- Joins a humanoid robot's last wrist drive to its hand, or to another tool in the hand's place.
- Datum: centre of the hand's mounting face, z = 0; z toward the wrist.
- Hand or tool: four M5 threads on a 31.5 mm circle, and a 19.7 mm centring boss for a 20 mm bore, 3 mm high.
- Drive: axis along x at z = 52. Its output face is at x = 35 and looks toward +x; it has a 10 mm spigot, six M3 threads on a 19 mm circle, and a 2 mm dowel on a 12.75 mm radius.
- The drive's body, 62 mm in diameter, lies behind that face, above the hand.
- The hand swings 92° to each side about the drive's axis. On one side the 6 mm plate of the link that carries the drive then comes between the drive and this part; its edge reaches 42.7 mm from the axis.
- Load: 3 kg held 170 mm beyond the mounting face; up to 25 N m in any direction if the hand jams.
- 40 a year.

The two faces stand at right angles with a drive between them, so the part is an L, milled from a block of 7075-T6. A joint between two plates would need room for more screws.

The foot is a 6 mm plate of 23 mm radius, which covers the M5 heads on their 31.5 mm circle, with a 20 mm bore for the boss. It leaves 15 mm to the drive's body, but only 3.3 mm to the edge of the link's plate as the hand swings. So the M5 screws need button heads, 2.75 mm high, which pass that edge by 1 mm; the 5 mm heads of cap screws would strike it.

The upright is 6 mm thick too. It narrows from 46 mm at the foot to an eye of 19 mm radius round the output. The M3 heads are sunk, with 3 mm beneath them. A jammed hand bends the upright across its thickness: 25 N m over 38 × 6² / 6 = 228 mm³ is 110 MPa, well under the yield of about 500.

The part in build123d (millimetres):

```python
"""Hand bracket."""

import math
from dataclasses import dataclass
from build123d import *

X, Y, Z = Vector(1, 0, 0), Vector(0, 1, 0), Vector(0, 0, 1)
LEFT = 1
WRIST_RISE = 44
HAND_RISE = 52
CLEAR = {2: 2.4, 2.5: 2.9, 3: 3.4, 4: 4.5, 5: 5.5, 6: 6.6, 8: 9}
SINK_D = {3: 6.2, 4: 7.5, 5: 9.2, 6: 10.8, 8: 14}
EDGE = 0.3
SLIP = 0.04  # a spigot is this much under its bore
NIP = 0.03  # the seat of a drive's output bearing is this much shorter than the bearing's ring
PIN_FIT = 0.02  # a pin is this tight where it is pressed in, and this free where it slides in


@dataclass(frozen=True)
class Port:
    """A drive's twin socket and its plugs, each with two power and two CAN contacts; sizes are width, height, length."""
    name: str
    socket: tuple
    nose: tuple
    body: tuple
    pitch: float  # between the two plugs


SMALL_PORT = Port("Small", (19, 7, 9), (6.8, 5.4, 5), (7.6, 7.6, 10.5), 10)  # 2 x 2 contacts at 2.5 mm


@dataclass(frozen=True)
class Drive:
    name: str
    od: float  # housing
    length: float  # output face to the back of the cap
    bore: float  # takes the reducer
    ring: float  # thickness of the plate that it is mounted to
    front: tuple  # mounting screws: thread, circle
    rear: tuple  # cap screws and dowels: diameter, circle
    cap: float  # its height, and the depth of its screws' holes
    out: tuple  # output screws: thread, circle
    hub: tuple  # seal land, spigot, dowel
    seal: tuple  # lip seal: outside, width
    bearing: tuple  # crossed roller bearing: bore, outside, width, roller circle, roller
    clamp: float  # disc between that bearing and a flexspline
    gear: tuple  # fixed ring: width, pitch diameter, screw circle, screws
    slow: tuple  # flexspline or carrier: boss, bore, thread, screw circle, length ahead of the ring
    fast: tuple  # wave generator or sun: hub, its length behind the ring, shaft, depth of its flat
    motor: tuple  # stack, length over the windings, stator bore, rotor bore
    journal: tuple  # rotor bearing: bore, outside, width
    magnet: tuple  # rotor encoder ring: bore, outside, pole pairs of its outer track
    board: tuple  # driver: name, diameter, screw circle
    port: Port
    mouth: float  # of the socket, from the axis
    ratio: int
    rating: tuple  # N m continuous (motor x ratio x efficiency, or the reducer's limit), N m peak, degrees a second
    pins: tuple = None  # carry the torque from reducer to hub: diameter, length, depth in the hub
    dowels: tuple = ((0,), 0.1)  # in the output face: angles, play in the link
    screws: tuple = (30, 90, 150)  # angles of the cap's screws, to each side of the socket
    gap_pad: tuple = None  # leads the heat of the driver's switches to a rib of the cap: width, length
    variant: str = ""  # names a second reducer for the same housing
    like: object = None  # the drive whose cap, output bearing and seal it shares

    base = property(lambda d: d.like or d)
    reducer = property(lambda d: f"Reducer {d.name}{d.variant}")
    planetary = property(lambda d: d.ratio > 0)
    large = property(lambda d: d.board[0] == "Large")
    cooled = property(lambda d: d.gap_pad is not None)
    stage = property(lambda d: math.isqrt(d.ratio))  # ratio of each of the two planetary stages
    sun = property(lambda d: d.gear[1] // (d.stage - 1))  # module 1: pitch diameters are numbers of teeth
    planet = property(lambda d: (d.gear[1] - d.sun) // 2)
    stator = property(lambda d: d.bore + 2 * SLEEVE_T)
    reader = property(lambda d: d.magnet[2] * POLE / math.pi - TRACK_GAP / 2)  # the rotor's sensor lies between the two tracks
    z_front = property(lambda d: -d.ring - 1)
    z_seal = property(lambda d: -1.2 - d.seal[1])
    z_clamp = property(lambda d: d.z_front + PROUD - NIP)
    z_bearing = property(lambda d: d.z_front + PROUD - d.bearing[2])
    z_cover = property(lambda d: -17 if d.large else d.z_bearing - 3)
    z_slow = property(lambda d: d.z_bearing - d.clamp)
    z_gear = property(lambda d: d.z_slow - d.slow[4])
    z_plate = property(lambda d: d.z_gear - d.gear[0])
    z_deck = property(lambda d: d.z_slow - DECK_T)
    z_planets = property(lambda d: d.z_deck - GEAR_GAP - round(0.54 * (d.z_deck - d.z_plate)))
    z_spider = property(lambda d: d.z_planets - GEAR_GAP - SPIDER_T)
    z_journal = property(lambda d: d.z_plate - d.fast[1] - CIRCLIP_ROOM - d.journal[2])
    z_circlip = property(lambda d: d.z_journal + d.journal[2] + CIRCLIP_PLAY)
    z_stack = property(lambda d: d.z_plate - MOTOR_GAP - (d.motor[1] + d.motor[0]) / 2)
    z_winding = property(lambda d: d.z_plate - MOTOR_GAP - d.motor[1])
    z_cap = property(lambda d: d.cap - d.length)
    z_board = property(lambda d: CAP_FLOOR + BOARD_ROOM + BOARD_T - d.length)
    z_magnet = property(lambda d: d.z_board + 2.3)
    z_tracks = property(lambda d: d.z_board + CHIP_H + READ_GAP)


BOLTS = 6  # screws on a bolt circle
PROUD = 1.5  # the output bearing stands out of the housing and centres it in its plate
MOTOR_GAP = 6.5
SLEEVE_T = 0.5
DECK_T = 8
SPIDER_T = 2
GEAR_GAP = 0.3
CAP_FLOOR = 2.4
BOARD_ROOM = 5
CAP_BOSS = 32
CAP_BOSS_H = 1.5
BOARD_T = 1.6
POLE, TRACK_GAP, CHIP_H, READ_GAP = 1.28, 3.6, 0.9, 0.4  # nonius ring and its sensor, to the sizes of the iC-MU
CIRCLIP_PLAY = 0.02
CIRCLIP_ROOM = 2.5
CAP_DOWEL_ANGLES = (105, 255)
S = Drive("S", od=62, length=75, bore=50, ring=6, front=(3, 51), rear=(3, 56), cap=10, out=(3, 19), hub=(32, 10, 2), seal=(38, 3), bearing=(25, 41, 8, 32.7, 3), clamp=1.9,
          gear=(6, 35.56, 44, 6), slow=(23, 11, 4, 17, 18.5), fast=(14.6, 2, 6, 0.5), motor=(8, 16, 35, 26), journal=(10, 19, 7), magnet=(16, 30, 32), board=("Small", 48, 40),
          port=SMALL_PORT, mouth=33, ratio=-80, rating=(13, 25, 340))


@dataclass(frozen=True)
class Bracket:
    foot: tuple  # what the foot is bolted to ("output", "cap" or "plain") and that drive
    radius: float
    thick: float
    upright: tuple  # what the upright is bolted to ("output" or "housing") and that drive
    centre: tuple  # of the upright's inner face
    gusset: float = 0
    back: float = 0  # a flat on the foot, so that the cutter reaches the corner
    root: tuple = None  # where the upright meets the foot, if not over its whole width
    extra: float = 0  # the upright is this much thicker than its drive asks
    pad: tuple = None  # stiffens the upright's root from outside: thickness, height
    keel: tuple = None  # a rib under the upright's drive, so that the foot doesn't pry on its screws: from and to in y, start in x
    clock: float = 0  # the upright's drive is turned so far

    wall = property(lambda b: b.upright[1].ring + b.extra)
    span = property(lambda b: b.root or (-b.radius, b.radius))


ROLL_GRIP = 10  # under the screw heads in an upright with extra thickness; this part has none
WRIST_BRACKET = Bracket(("output", S), 25, 8, ("housing", S), (28, 0, WRIST_RISE), pad=(2.5, 15))
WRIST_FACE = WRIST_BRACKET.centre[0] + S.ring + 1
HAND_BRACKET = Bracket(("plain", None), 23, 6, ("output", S), (WRIST_FACE, 0, HAND_RISE))
HAND_FLANGE = (5, 31.5, 20)  # ISO 9409-1-31.5-4-M5: thread, circle, pilot
CUT = Mode.SUBTRACT
FAR = 700


def frame(origin, z, x=None):
    """A place whose z axis points along z."""
    return Plane(origin, x_dir=x, z_dir=z).location


def polar(radius, degrees):
    return radius * math.cos(math.radians(degrees)), radius * math.sin(math.radians(degrees))


def circle_of(diameter, z=0, down=False, count=BOLTS):
    """The places of a bolt circle."""
    return [Pos(*polar(diameter / 2, (k + 0.5) * 360 / count), z) * Rot(180 * down, 0, 0) for k in range(count)]


def on(place, places):
    return [place * p for p in places]


def outline(nodes, grow=0):
    """The face inside a belt laid anticlockwise round circles (u, v, radius); a negative radius is a hollow, none a corner."""
    nodes = [(n[0], n[1], (n[2] if len(n) > 2 else 0) + grow) for n in nodes]
    runs = []
    for (u0, v0, r0), (u1, v1, r1) in zip(nodes, nodes[1:] + nodes[:1]):
        way = math.atan2(v1 - v0, u1 - u0) - math.asin((r1 - r0) / math.hypot(u1 - u0, v1 - v0))
        out = Vector(math.sin(way), -math.cos(way))
        runs.append((Vector(u0, v0) + out * r0, Vector(u1, v1) + out * r1))
    edges = []
    for (a, b), (c, _) in zip(runs, runs[1:] + runs[:1]):
        edges.append(Edge.make_line(a, b))
        if (c - b).length > 1e-6:
            edges.append(Edge.make_tangent_arc(b, b - a, c))
    return Face(Wire(edges))


def box_of(u0, u1, v0, v1, r=0):
    return [(u0 + r, v0 + r, r), (u1 - r, v0 + r, r), (u1 - r, v1 - r, r), (u0 + r, v1 - r, r)]


def slab(shape, axis, a, b, mode=Mode.ADD, grow=0):
    """Extrudes an outline or a sketch from a to b along "x", "y" or "z"."""
    face = outline(shape, grow) if isinstance(shape, list) else shape
    plane, way = {"x": (Plane.YZ.offset(a), X), "y": (Plane.XZ.offset(-a), Y), "z": (Plane.XY.offset(a), Z)}[axis]
    return extrude(face.moved(plane.location), amount=abs(b - a), dir=way * math.copysign(1, b - a), mode=mode)


def post(places, diameter, z0, z1, mode=Mode.ADD):
    """A cylinder from z0 to z1 at each place."""
    with Locations(*[p * Pos(0, 0, (z0 + z1) / 2) for p in (places if isinstance(places, list) else [places])]):
        Cylinder(diameter / 2, abs(z1 - z0), mode=mode)


def holes(places, diameter, depth):
    post(places, diameter, -depth, 0, CUT)


def sunk(places, thread, depth, sink=None):
    """Clearance holes with counterbores for cap screws."""
    holes(places, CLEAR[thread], depth)
    holes(places, SINK_D[thread], sink or thread + 0.2)


def turned(profile, mode=Mode.ADD, at=Pos()):
    """Revolves a half section (radius, z) about z."""
    with BuildSketch(Plane.XZ) as section:
        Polygon(*profile, align=None)
    revolve(section.sketch.moved(at).faces(), axis=Axis.Z.located(at), mode=mode)


def lead_in(place, diameter):
    """Chamfers the mouth of a bore that opens along the place's z."""
    turned([(0, -2 * EDGE), (diameter / 2 - EDGE, -2 * EDGE), (diameter / 2 + EDGE, 0), (0, 0)], CUT, place)


def downward(z):
    return frame((0, 0, z), -Z, X)


def handed(part, side):
    return part if side == LEFT else mirror(part, Plane.XZ)


def cap_dowels(d, z):
    """Centre the cap and let it on one way only. In a drive that is mounted by its cap they run on into the link, and carry the torque."""
    return [Pos(*polar(d.rear[1] / 2, angle), z) for angle in CAP_DOWEL_ANGLES]


def cap_screws(d, z):
    return [Pos(*polar(d.rear[1] / 2, way * angle)) * downward(z) for way in (1, -1) for angle in d.screws]


def output_dowels(d):
    return [Pos(*polar((d.out[1] + d.hub[0]) / 4, angle)) for angle in d.dowels[0]]


def housing_seat(d, place, shaded=False):
    post(place, d.seal[0] - 2, d.z_front, -1, CUT)
    post(place, d.seal[0], d.z_seal, -1, CUT)
    lead_in(place * Pos(0, 0, -1), d.seal[0])
    post(place, d.bearing[1] + SLIP, d.z_front, d.z_clamp, CUT)
    if not shaded:  # behind a wide foot no chamfer mill reaches, and the ring's own chamfer leads it in
        lead_in(place * downward(d.z_front), d.bearing[1] + SLIP)
    sunk(on(place, circle_of(d.front[1], -1)), d.front[0], d.ring)


def output_seat(d, place, thick, grip=None):
    post(place, d.hub[1], 0, thick, CUT)
    lead_in(place * downward(0), d.hub[1])
    post(on(place, output_dowels(d)), d.hub[2] + d.dowels[1], 0, thick, CUT)
    post(on(place, circle_of(d.out[1])), CLEAR[d.out[0]], 0, thick, CUT)
    if grip:
        post(on(place, circle_of(d.out[1])), SINK_D[d.out[0]], grip, thick, CUT)


def cap_seat(d, place, thick, blind=False):
    post(place, CAP_BOSS, -d.length - (2 * CAP_BOSS_H if blind else thick), -d.length, CUT)
    lead_in(place * Pos(0, 0, -d.length), CAP_BOSS)
    holes(on(place, cap_screws(d, -d.length - thick)), CLEAR[d.rear[0]], thick)
    holes(on(place, cap_dowels(d, -d.length)), d.rear[0] + PIN_FIT, thick)


def foot_drive(b):
    """Where the drive under a bracket's foot stands."""
    kind, d = b.foot
    return frame((0, 0, -d.length), -Z, -X) if kind == "cap" else Pos()


def upright_drive(b):
    kind, d = b.upright
    return frame(Vector(b.centre) + X * (d.ring + 1 if kind == "housing" else 0), X, -Z) * Rot(0, 0, b.clock)


def sunk_grip(d):
    return d.ring - d.out[0]


def upright_outline(b):
    kind, d = b.upright
    _, y, z = b.centre
    y0, y1 = b.span
    eye = (y, z, d.od / 2 if kind == "housing" else d.hub[0] / 2 + 3)
    if b.extra:
        return [(y0, b.thick), (y0, 0), (y1, 0), eye]
    return [(y0, b.thick), (y0, 0), eye, (y1, 0), (y1, b.thick)] if z < 0 else [(y0, b.thick + b.gusset), (y0, 0), (y1, 0), (y1, b.thick), eye]


def foot_outline(b):
    back = b.centre[0] + b.wall
    if b.extra:  # the foot runs into the upright with a fillet
        return [(0, 0, b.radius), (back, b.root[0]), (back, b.root[1]), (b.centre[0], b.root[1]), (b.centre[0] - 7, b.root[1] - 0.5, -7)]
    return [(0, 0, b.radius), (back, b.root[0]), (back, b.root[1]), (10, b.root[1] - 10, 10)] if b.root else [(0, 0, b.radius), (back, -b.radius), (back, b.radius)]


def keel(b, root=10):
    y0, y1, start = b.keel
    with BuildPart() as rib:
        slab(box_of(y0 - root, y1 + root, b.thick, b.thick + 2 * root), "x", start, b.centre[0])
        for span in ((-FAR, y0), (y1, FAR)):
            slab(box_of(*span, b.thick, FAR, root), "x", -FAR, FAR, CUT)
        post(upright_drive(b), b.upright[1].od + 2, -FAR, FAR, CUT)
    return rib.part


def make_bracket(b, side=LEFT):
    (below, lower), (beside, upper), inner = b.foot, b.upright, b.centre[0]
    with BuildPart() as bracket:
        if b.pad:
            slab(upright_outline(b), "x", inner + b.wall, inner + b.wall + b.pad[0])
            slab(box_of(-FAR, FAR, -FAR, FAR), "z", b.pad[1], FAR, CUT)
            post(upright_drive(b), upper.seal[0] + 8, -1, FAR, CUT)
            post(on(upright_drive(b), circle_of(upper.front[1])), SINK_D[upper.front[0]], -1, FAR, CUT)
        if b.gusset:  # two ribs, with room for the drive between them
            slab(box_of(inner - b.gusset, inner, b.thick, b.thick + b.gusset), "y", -b.radius, b.radius)
            post(frame((inner - b.gusset, 0, b.thick + b.gusset), Y), 2 * b.gusset, -FAR, FAR, CUT)
            slab(box_of(6 - b.radius, b.radius - 6, b.thick, FAR, 10), "x", -FAR, FAR, CUT)
            post(upright_drive(b), upper.od + 3, -FAR, FAR, CUT)
        if b.keel:
            add(keel(b))
        slab(foot_outline(b), "z", 0, b.thick)
        slab(upright_outline(b), "x", inner, inner + b.wall)
        if b.back:
            slab(box_of(-FAR, -b.back, -FAR, FAR), "z", 0, b.thick, CUT)
        if below == "output":
            output_seat(lower, foot_drive(b), b.thick, b.centre[2] < 0 and sunk_grip(lower))
        elif below == "cap":
            cap_seat(lower, foot_drive(b), b.thick, blind=bool(b.keel))
        if beside == "housing":
            housing_seat(upper, upright_drive(b), shaded=below == "cap")
        else:
            output_seat(upper, upright_drive(b), b.wall, ROLL_GRIP if b.extra else sunk_grip(upper))
    return handed(bracket.part, side)


def flange_screws(z):
    return circle_of(HAND_FLANGE[1], z, count=4)


with BuildPart() as bracket:
    add(make_bracket(HAND_BRACKET))
    holes(flange_screws(HAND_BRACKET.thick), CLEAR[HAND_FLANGE[0]], HAND_BRACKET.thick)
    post(Pos(), HAND_FLANGE[2], 0, HAND_BRACKET.thick, CUT)

result = bracket.part
```
